The front flange carries a servo motor on the customer's machine and holds the shaft's front bearing. Take the mounting face as datum, with distances toward the motor.

- Machine: flat face, spigot bore for 95 j6 by 3 mm, four M8 bolts on a 115 mm circle at the corners.
- Housing: starts at 15 mm, bore 86 mm and 9 mm deep, M4 threads at (±44.5, ±29.5) and (±29.5, ±44.5) from the axis. Its O-ring seals on your register between 17 and 19.7 mm.
- Bearing: 35 mm outside, from 13 to 23 mm, loaded with 460 N radially. A plate behind it has three M4 threads on a 43 mm circle at 90°, 210° and 330°.
- Shaft seal: 32 mm outside, from 3 to 10 mm.

The motor reacts 12 N m. Coolant reaches the front, and the inside must stay dry to IP67. Yearly need: 3,000.

At this volume the flange is pressure die-cast in A380; spigot, register, seal bore and bearing seat are then turned. The plate is 100 mm square and 15 mm thick.

Die casting wants even walls, so an 83 mm recess opens from the front round a ribbed hub, its floor 20 mm back. A ring groove cored from behind, under the housing's face, thins the solid rim to a wall of about 3 mm round the recess. Behind the plate the register is a ring some 2 mm thick, and 460 N loads it below 2 MPa.

The bearing seat ends at 22.85 mm, so the ring stands 0.15 mm proud and the plate grips it, even when warm aluminium loosens the seat. The three screws pass through wet wall; 8 mm counterbores give their heads and bonded seals a flat seat. The housing screws sit in notches 7 mm deep, so their 4 mm heads stay behind the mounting face.

CAD program (build123d, mm):

```python
"""Front flange."""

from functools import cache
from math import atan2, cos, degrees, radians, sin, tan
from build123d import *

CLEAR = {2.5: 2.7, 3: 3.4, 4: 4.5}
LEAD = 0.5  # lead-in chamfer of seats and spigots
STOCK = 0.5
FLANGE_DRAFT = 1.25
REGISTER_PLAY = 0.08
FLANGE_SIDE, FLANGE_T, FLANGE_R = 100, 15, 9.5
SPIGOT_D, SPIGOT_H = 95, 3
MOUNT_PCD, MOUNT_HOLE = 115, 9
RECESS_D, RECESS_FLOOR, CORE_DRAFT = 83, 20, 2
HUB_D, HUB_FACE, LOBE_D, RIB_T, PAD_D = 40.5, 1, 16, 3, 7
HUB_FOOT_D, HUB_FOOT_H = 56, 1.5  # the hub runs out into the floor in a flat cone
HUB_SCREW_PCD, HUB_SCREW_SEAT, HUB_SCREW_BORE = 43, 7, 8
THREE, BETWEEN = (90, 210, 330), (30, 150, 270)
NOTCH_W, NOTCH_DEPTH = 10.5, 7
TIE_ALONG, TIE_OUT = 29.5, 44.5  # M4 screws into the housing
FRONT_REGISTER_D = 86
SAVER, SAVER_DEPTH, CORED_LEAD = (88, 94.5), 10, 13  # cored out behind the plate and the lobes
SEAL_D, SEAL_W, SEAL_X = 32, 7, 3
BEARING_D, ABUTMENT_D = 35, 29  # bearing 6003
FRONT_BEARING_W = 10
FRONT_BEARING_X, BEARING_NIP = 13, 0.15  # the ring stands proud of its seat, so the retainer grips it
RETAINER_X = FRONT_BEARING_X + FRONT_BEARING_W
FLANGE_END = RETAINER_X - BEARING_NIP


def polar(r, angle):
    return r * cos(radians(angle)), r * sin(radians(angle))


def circle_of(pcd, angles):
    return [polar(pcd / 2, a) for a in angles]


def slope(angle):
    return tan(radians(angle))


def outline(points, radius=0, plane=Plane.XY):
    """A closed polygon on a plane, its corners rounded."""
    with BuildSketch(plane) as sketch:
        with BuildLine():
            Polyline(*points, close=True)
        make_face()
        if radius:
            fillet(sketch.vertices(), radius)
    return sketch.sketch


def section(points):
    """The half section (radius, z) of a round piece."""
    return outline(points, plane=Plane.XZ)


def cone_section(d, z0, z1, draft):
    """The half section of a cast boss or core: d at z0, narrower by the draft at z1."""
    return section([(0, z0), (d / 2, z0), (d / 2 - abs(z1 - z0) * slope(draft), z1), (0, z1)])


def open_slots(places, width, z):
    """Slots that run from (x, y) out through the edge, each at its angle."""
    with BuildSketch(Plane.XY.offset(z)) as sketch:
        with Locations([Location((x, y), angle) * Pos(width, 0) for x, y, angle in places]):
            SlotCenterToCenter(2 * width, width)
    return sketch.sketch


def facing_rear(z, places):
    return [Pos(x, y, z) for x, y in places]


UP = (Align.CENTER, Align.CENTER, Align.MIN)
DOWN = (Align.CENTER, Align.CENTER, Align.MAX)
SIDE_TIES = [(sx * TIE_OUT, sy * TIE_ALONG) for sx in (1, -1) for sy in (1, -1)]
FRONT_TIES = [*SIDE_TIES, *((y, x) for x, y in SIDE_TIES)]
CORNERS = (45, 135, 225, 315)


def tie_slots(ties):
    return [(x, y, 90 * round(degrees(atan2(y, x)) / 90)) for x, y in ties]


@cache
def flange_casting():
    front, back, end = -SPIGOT_H - STOCK, FLANGE_T + STOCK, FLANGE_END + STOCK
    with BuildPart() as casting:
        with BuildSketch(Plane.XY.offset(back)):
            RectangleRounded(FLANGE_SIDE, FLANGE_SIDE, FLANGE_R)
        extrude(amount=back + STOCK, dir=(0, 0, -1), taper=FLANGE_DRAFT)
        revolve(cone_section(SPIGOT_D + 2.5 * STOCK, -STOCK, front, 3), Axis.Z)
        revolve(cone_section(FRONT_REGISTER_D + 2.5 * STOCK, back, end, CORE_DRAFT), Axis.Z)
        # Recess, and three pockets between the hub's ribs
        revolve(cone_section(RECESS_D + 0.3, front, HUB_FACE, CORE_DRAFT), Axis.Z, mode=Mode.SUBTRACT)
        with BuildSketch(Plane.XY.offset(HUB_FACE)) as pockets:
            Circle(RECESS_D / 2 - 0.1)
            Circle(HUB_D / 2, mode=Mode.SUBTRACT)
            with Locations(circle_of(HUB_SCREW_PCD, THREE)):
                Circle(LOBE_D / 2, mode=Mode.SUBTRACT)
            with PolarLocations(RECESS_D / 2, 3, BETWEEN[0]):
                Rectangle(RECESS_D - HUB_D + 1, RIB_T, mode=Mode.SUBTRACT)
            with Locations(circle_of(HUB_D, BETWEEN)):
                Circle(PAD_D / 2, mode=Mode.SUBTRACT)
            fillet(pockets.vertices(), 2.2)
        extrude(amount=RECESS_FLOOR - HUB_FACE, taper=CORE_DRAFT, mode=Mode.SUBTRACT)
        fillet(casting.edges().filter_by_position(Axis.Z, RECESS_FLOOR - 0.01, RECESS_FLOOR + 0.01), 1)
        revolve(section([(HUB_D / 2, RECESS_FLOOR - HUB_FOOT_H), (HUB_FOOT_D / 2, RECESS_FLOOR), (HUB_D / 2, RECESS_FLOOR + 0.5)]), Axis.Z)
        # Screw notches and cored holes
        extrude(open_slots(tie_slots(FRONT_TIES), NOTCH_W + 0.3, -STOCK), NOTCH_DEPTH + STOCK, taper=CORE_DRAFT, mode=Mode.SUBTRACT)
        revolve(cone_section(SEAL_D - 2 * STOCK, HUB_FACE, SEAL_X + SEAL_W - STOCK, CORE_DRAFT), Axis.Z, mode=Mode.SUBTRACT)
        revolve(cone_section(BEARING_D - 1.6 * STOCK, end, FRONT_BEARING_X + STOCK, CORE_DRAFT), Axis.Z, mode=Mode.SUBTRACT)
        revolve(cone_section(ABUTMENT_D - 2 * STOCK, end - 9, HUB_FACE, 3), Axis.Z, mode=Mode.SUBTRACT)
        with Locations(facing_rear(back, circle_of(MOUNT_PCD, CORNERS))):
            Cone(MOUNT_HOLE / 2 - 0.3, MOUNT_HOLE / 2 - 1, back + STOCK, align=DOWN, mode=Mode.SUBTRACT)
        with Locations(facing_rear(HUB_FACE, circle_of(HUB_SCREW_PCD, THREE))):
            Cone(HUB_SCREW_BORE / 2 + 0.1, HUB_SCREW_BORE / 2 - 0.25, HUB_SCREW_SEAT - HUB_FACE, align=UP, mode=Mode.SUBTRACT)
        with Locations(facing_rear(end, circle_of(HUB_SCREW_PCD, THREE))):
            Cone(CLEAR[4] / 2 - 0.8, CLEAR[4] / 2 - 0.15, CORED_LEAD, align=DOWN, mode=Mode.SUBTRACT)
        # A ring groove under the housing's end thins the wall round the recess
        inner, outer, floor, lean = SAVER[0] / 2, SAVER[1] / 2, back - SAVER_DEPTH, SAVER_DEPTH * slope(3)
        revolve(section([(inner, back), (inner + lean, floor), (outer - lean, floor), (outer, back)]), Axis.Z, mode=Mode.SUBTRACT)
        fillet(casting.edges().filter_by_position(Axis.Z, floor - 0.01, floor + 0.01), 0.8)
    return casting.part


FLANGE_BORE = [(SEAL_D / 2 + LEAD, HUB_FACE), (SEAL_D / 2, HUB_FACE + LEAD), (SEAL_D / 2, SEAL_X + SEAL_W), (ABUTMENT_D / 2, SEAL_X + SEAL_W),
               (ABUTMENT_D / 2, FRONT_BEARING_X), (BEARING_D / 2, FRONT_BEARING_X), (BEARING_D / 2, FLANGE_END - LEAD), (BEARING_D / 2 + LEAD, FLANGE_END)]
FLANGE_FRONT = [(SPIGOT_D / 2 - LEAD, -SPIGOT_H), (SPIGOT_D / 2, LEAD - SPIGOT_H), (SPIGOT_D / 2, 0)]
FLANGE_BACK = [(FRONT_REGISTER_D / 2 - LEAD, FLANGE_END), ((FRONT_REGISTER_D - REGISTER_PLAY) / 2, FLANGE_END - 3 * LEAD), ((FRONT_REGISTER_D - REGISTER_PLAY) / 2, FLANGE_T)]

with BuildPart() as flange:
    add(flange_casting())
    turned = [(FLANGE_BORE[0][0], -SPIGOT_H), *FLANGE_FRONT, (FLANGE_SIDE, 0), (FLANGE_SIDE, FLANGE_T), *FLANGE_BACK[::-1], *FLANGE_BORE[::-1]]
    revolve(section(turned), Axis.Z, mode=Mode.INTERSECT)
    with Locations(circle_of(MOUNT_PCD, CORNERS)):
        Hole(MOUNT_HOLE / 2)
    with Locations(*FRONT_TIES, *circle_of(HUB_SCREW_PCD, THREE)):
        Hole(CLEAR[4] / 2)

result = flange.part
```
